- Cover under the motor of a pool robot. It keeps a loose filter bag from being sucked into the two propeller inlets, yet lets the water through.
- Datum: the motor's axis and its middle.
- With its clamps the motor reaches a radius of 41.1 mm. The clamps' screws stand 49 mm to each side of the axis and 47 mm to each side of the middle; their heads hang down to 31 mm above the axis. The inlets lie 82 mm to each side of the middle, and ducts of 66 mm outside lead away from them along the axis. The ducts' lips flare to 71 mm, 84 mm from the middle.
- Two bags, 69 mm across, lie lower down, parallel to the motor: their axes are 99 mm to each side of its axis and 88 mm under it.
- Over the bags hang two foam floats. They begin 66 mm to each side of the axis, and their lower faces are 20 mm under it. Between the floats and the motor, the shell's roof is about 60 mm above the axis.
- Four bosses point down from the shell at 56 mm to each side of the axis and 79 mm to each side of the middle. Their ends are 30.5 mm above the axis and take 4.2 mm screws.
- Flow: 5 l/s to one inlet at a time.
- Under water at 0 to 45 °C, no sun.
- Yearly need: 20,000.

The guard follows the motor: a trough of 45 mm inside radius and 2.4 mm wall. That leaves 3.9 mm to the clamps and about 50 mm to each bag in its place. The rim stays 0.5 mm under the heads of the clamps' screws.

Its end walls stand about 88 mm from the middle, beyond the inlets' lips, and are cut out for the ducts, with 1 mm of room under them and 3 mm beside them at the axis. From below, a bag can't get in at the ends.

From above it could, if there were only the guard. The trough is open on top, about 30 mm below the shell's roof, and a gap of about 18 mm between guard and floats leads up there. At the rim the end walls also leave up to 25 mm beside the ducts. A bag that has come off its collar could be drawn in that way. The guard can't close it, because it goes on from below, over the motor and the ducts. So each inlet has a slotted hood, which is moulded with the guard and clipped off it. In its place it runs from the motor's clamp to the end wall: as wide as the guard at the rim, 45 mm above the axis inside, and closed at its ends round the motor and the duct, with 1 mm of room. Its top has nine slots 7 mm wide. Beside the duct it reaches down to 15 mm above the axis, where the guard's end wall leaves only 7 mm, and beside the motor to 20 mm.

The hood goes into the upturned shell before the motor, stands on the roof on feet 9 and 14 mm long, and is held there by the guard's rim, with 0.8 mm of play. The hood at the motor's plug has a notch 9 mm wide, open at the rim, in which the 6.5 mm cable is laid before the guard goes on. The other hood has none.

Water enters through 26 slots, 7.2 to 8.1 mm wide, spread over the length. Together they open about 11,600 mm², nearly four times one duct's bore. But only one inlet draws at a time, and the clamps leave little room along the motor, so most of the water from below takes the four slots between the motor's end and that inlet. These open about 1,800 mm²: if all 5 l/s passed them, it would run at 2.8 m/s. The hood's slots open another 1,550 mm²; spread over both, the water runs at 1.5 m/s. A loose bag is drawn against the bars there; one in its place, 50 mm off, feels far less. A strip along the bottom stays whole and ties the bars.

Four ears 3 mm thick take the screws. ABS will do out of the sun. The guard is injection moulded upside down on its core; the slots widen away from the ears, so the cavity forms them without slides. The hoods are moulded in the same shot, upside down and 6 mm beyond the guard's ends, so that they open the same way and need no slides either. Two bridges, 4 mm wide and 1.2 mm thick, hold each hood to the guard, and keep the set together until it is fitted. Then they are clipped off flush. The model shows the set as it leaves the mould.

The part in CadQuery (millimetres):

```python
"""Motor guard, moulded with the two inlet hoods that are clipped off it."""

import cadquery as cq
from math import cos, radians, sin, tan

CLEAR_D = 4.6
DUCT_R = 30.5
DUCT_WALL = 2.5
MOTOR_Z = 152
GUARD_R, GUARD_T, GUARD_HALF, GUARD_Z, GUARD_SCREW = 45, 2.4, 88.5, 182.5, (56, 79)
EAR_T = 3
CAP_R = 41  # the motor's end caps
HOOD_X, HOOD_Y, HOOD_Z = 46.1, (57.8, 86.6), (30.8, 45)  # a hood's room: half width, ends, rim and top
HOOD_FEET = ((57, 61.4), (87.4, 56.8))  # place along the motor, and tip: 0.5 under the shell's roof
HOOD_MOULDED = (0, 184, 61.3)  # from its place in the robot to that in the mould: upside down beyond the guard's end, rims level
BOTH = (1, -1)


def rise(angle):
    return tan(radians(angle))


def sine(angle):
    return sin(radians(angle))


def cosine(angle):
    return cos(radians(angle))


def face(points, plane="XZ", origin=(0, 0, 0)):
    """A flat outline through (a, b), ready to extrude."""
    return cq.Workplane(plane, origin=origin).polyline(points).close()


def mirrored(half):
    """An outline's points from those of its right half."""
    return half + [(-a, b) for a, b in half[::-1]]


def trough(t):
    """The guard's room (t = 0), or its outside over a wall of t. The origin lies on the motor's axis."""
    r, top = GUARD_R + t, GUARD_Z - MOTOR_Z + (0 if t else 2)
    foot = (r * cosine(2), -r * sine(2))
    rim = foot[0] + (top - foot[1]) * rise(2)
    half = GUARD_HALF - GUARD_T + t
    along = face(mirrored([(half - 0.2, -50), (half + 0.7, 40)]), "YZ").extrude(60, both=True)
    return (
        cq.Workplane("XZ")
        .moveTo(*foot)
        .threePointArc((0, -r), (-foot[0], foot[1]))
        .lineTo(-rim, top)
        .lineTo(rim, top)
        .close()
        .extrude(GUARD_HALF + 2, both=True)
        .intersect(along)
    )


def guard_cutout():
    r = DUCT_R + DUCT_WALL + 1
    return (
        face(mirrored([(r, -r), (r + 4.5, 45)]))
        .extrude(100, both=True)
        .edges("|Y and <Z")
        .fillet(r - 1)
    )


def hood_block(t):
    """A hood's room, open below (t = 0), or its outside over a wall of t."""
    (start, end), (low, high) = HOOD_Y, HOOD_Z
    (a, da), (b, db) = [(z, (z - low) * rise(1)) for z in (low if t else low - 20, high + t)]
    across = face(mirrored([(HOOD_X + t - da, a), (HOOD_X + t - db, b)])).extrude(-100)
    along = face([(start - t + da, a), (end + t - da, a), (end + t - db, b), (start - t + db, b)], "YZ")
    return across.intersect(along.extrude(60, both=True))


def inlet_hood(cable):
    """Keeps a bag from the inlet at +y from above. It lies on the guard's rim, and its feet reach the roof."""
    (start, end), (low, high) = HOOD_Y, HOOD_Z
    hood = hood_block(GUARD_T)
    for x, y, z in ((44.4, start - 2.2, 20), (37.2, end, 15)):  # the end walls reach down beside the motor and the duct
        hood = hood.union(face(mirrored([(x - 1, z), (x, low + 1)]), origin=(0, y, 0)).extrude(-2.2))
    for y, tip in HOOD_FEET:
        foot = [(y - 1.1, high + 1), (y + 1.1, high + 1), (y + 0.8, tip), (y - 0.8, tip)]
        for x in (-44, 36):
            hood = hood.union(face(foot, "YZ", (x, 0, 0)).extrude(8))
    hood = hood.cut(hood_block(0))
    for r, y in ((CAP_R + 1, 42), (DUCT_R + DUCT_WALL + 1, 80)):
        hood = hood.cut(cq.Workplane("XZ", origin=(0, y, 0)).circle(r).extrude(-20))
    for n in range(-4, 5):
        slot = [(10 * n - 3.4, high - 1), (10 * n + 3.4, high - 1), (10 * n + 3.7, high + 4), (10 * n - 3.7, high + 4)]
        hood = hood.cut(face(slot, origin=(0, 60, 0)).extrude(-25))
    if cable:  # the notch is open at the rim, so that the cable can be laid in it
        notch = [(54, low - 1), (67.3, low - 1), (67, 42.5), (54, 42.5)]
        hood = hood.cut(face(notch, "YZ", (45.5, 0, 0)).extrude(6))
    return hood.rotate((0, 0, 0), (1, 0, 0), 180).translate(HOOD_MOULDED)


top = GUARD_Z - MOTOR_Z
x, y = GUARD_SCREW
guard = trough(GUARD_T)
for j in BOTH:
    for k in BOTH:
        tab = [(j * GUARD_R, k * y - 8), (j * (x + 6), k * y - 7), (j * (x + 6), k * y + 7), (j * GUARD_R, k * y + 8)]
        ear = face(tab, "XY", (0, 0, top)).extrude(-EAR_T)
        guard = guard.union(ear.edges("|Z").edges(">X" if j > 0 else "<X").fillet(5))
holes = (
    cq.Workplane("XY", origin=(0, 0, top))
    .pushPoints([(j * x, k * y) for j in BOTH for k in BOTH])
    .circle(CLEAR_D / 2)
    .extrude(-EAR_T)
)
guard = guard.cut(holes).cut(trough(0)).cut(guard_cutout())
for n in range(-6, 7):
    slot = [(12 * n - 4.1, -50), (12 * n + 4.1, -50), (12 * n + 3.6, -9), (12 * n - 3.6, -9)]
    for k in BOTH:
        guard = guard.cut(face(slot, "YZ", (k * 4, 0, 0)).extrude(k * 48))
guard = guard.union(inlet_hood(True))
guard = guard.union(inlet_hood(False).rotate((0, 0, 0), (0, 0, 1), 180))
bridges = (  # bridges to the hoods, clipped off before assembly
    cq.Workplane("XY", origin=(0, 0, 29.4))
    .pushPoints([(j * 42, k * 92) for j in BOTH for k in BOTH])
    .box(4, 8, 1.2)
)

result = guard.union(bridges)
```
